We have to fix a thin conical ABS cover to a steel plate with no screw visible outside. Four of these pieces join the two.

Zero is the plate's top face; radii are from the cover's axis.
- Plate: 4 mm thick, ending at 194 mm radius, with a 5.5 mm hole at 178 mm radius for each piece. A screwdriver reaches it only from below.
- Cover: the front half of a cone, open at the back. It leans inwards by 20°. Its inner face is at 196.6 mm radius at zero height and runs down to −23 mm. It can be bonded, but not drilled.

The cover slides on horizontally and must then rest on the plate. Someone may push or pull it with 50 N at one piece. The cover is removed a few times in its life. Indoors. We need 1,200 a year.

The piece is an angle: a tab lying on the plate, and a flap bonded to the cover's inner face. ABS bonds well to the ABS cover.

The flap is 30 mm wide and reaches 16 mm below the plate's top. It is 2 mm thick, which leaves almost 0.5 mm beside the plate's rim: at the plate's top the flap's inner face is at 194.47 mm radius, and the rim at 194 mm. A flap of 2.5 mm would leave no gap, and paint or scatter would then hold the cover off its place. With the tab's edge, the bond covers about 600 mm², so 50 N means less than 0.1 MPa.

The screw comes from below, and nobody can hold a nut above. A brass M4 insert, 8 mm long, is therefore moulded into a 10 mm boss on the 3 mm tab. Brass also survives repeated removal better than a thread in ABS. The 5.5 mm hole lets the screw find the insert despite scatter in the bond.

At 1,200 a year a small mould pays. Sides and boss have 1° of draft.

CAD program (build123d, mm):

```python
"""Skirt block. The skirt is the cover; z = 0 lies 234 mm below the plate's top, and the screw's axis is at y = -178."""

from functools import cache
from math import cos, radians, tan
from build123d import *

SKIRT_R, SKIRT_BOTTOM, SKIRT_LEAN = 208, 211, 20
SKIRT_WALL = 2.8
FLAP_T = 2  # leaves almost 0.5 beside the plate's rim
DRAFT = 1
INSERT_D = 5
INSERT_L = 8
SADDLE_LOW = 344
PLATE_T = 4
UPPER_Z = 230
SKIRT_BLOCK_R = 178
TAB_T = 3
BOSS_D = 10
BOSS_H = 11.5
UPPER_TOP = UPPER_Z + PLATE_T
CUT, KEEP = Mode.SUBTRACT, Mode.INTERSECT


def rod(d, z0, z1, at=((0, 0),), mode=Mode.ADD):
    with Locations(*[(x, y, (z0 + z1) / 2) for x, y in at]):
        Cylinder(d / 2, z1 - z0, mode=mode)


def boss(d, z0, z1, at=((0, 0),), mode=Mode.ADD, draft=DRAFT):
    """d across at z0, and narrower by the draft at z1."""
    slim = d / 2 - abs(z1 - z0) * tan(radians(draft))
    with Locations(*[(x, y, (z0 + z1) / 2) for x, y in at]):
        Cone(*((d / 2, slim) if z1 > z0 else (slim, d / 2)), abs(z1 - z0), mode=mode)


def outline(*points, on=Plane.XZ):
    with BuildSketch(on) as sketch:
        with BuildLine():
            Polyline(*points, close=True)
        make_face()
    return sketch.sketch


def skirt_r(z, grow=0):
    return SKIRT_R - (z - SKIRT_BOTTOM) * tan(radians(SKIRT_LEAN)) + grow / cos(radians(SKIRT_LEAN))


def cone(grow=0, low=SKIRT_BOTTOM, high=SADDLE_LOW + 70):
    with BuildPart() as form:
        revolve(outline((0, low), (skirt_r(low, grow), low), (skirt_r(high, grow), high), (0, high)), Axis.Z)
    return form.part


def hanger(r, z, skin, hollow, brass=True):
    """A tab that lies on a plate at z, and a flap that is bonded into the cover below it."""
    low, top, slim = z - 16, z + TAB_T, 20 * tan(radians(DRAFT))
    with BuildPart() as piece:
        extrude(outline((-15, low), (15, low), (15 - slim, top), (slim - 15, top), on=Plane.XZ.offset(r - 10)), 50, dir=(0, -1, 0))
        add(skin, mode=KEEP)
        add(hanger_core(z, hollow), mode=CUT)
        if brass:
            boss(BOSS_D, z + 1, z + BOSS_H, [(0, -r)])
            rod(INSERT_D, z, z + INSERT_L, [(0, -r)], CUT)  # the brass thread is moulded in
        else:
            rod(5, z, top, [(0, -r)], CUT)
    return piece.part


def hanger_core(z, hollow):
    return split(hollow, Plane.XY.offset(z), Keep.BOTTOM, mode=Mode.PRIVATE)


@cache
def make_skirt_block():
    return hanger(SKIRT_BLOCK_R, UPPER_TOP, cone(-SKIRT_WALL - 0.05), cone(-SKIRT_WALL - 0.05 - FLAP_T, SKIRT_BOTTOM - 10))


result = make_skirt_block()
```
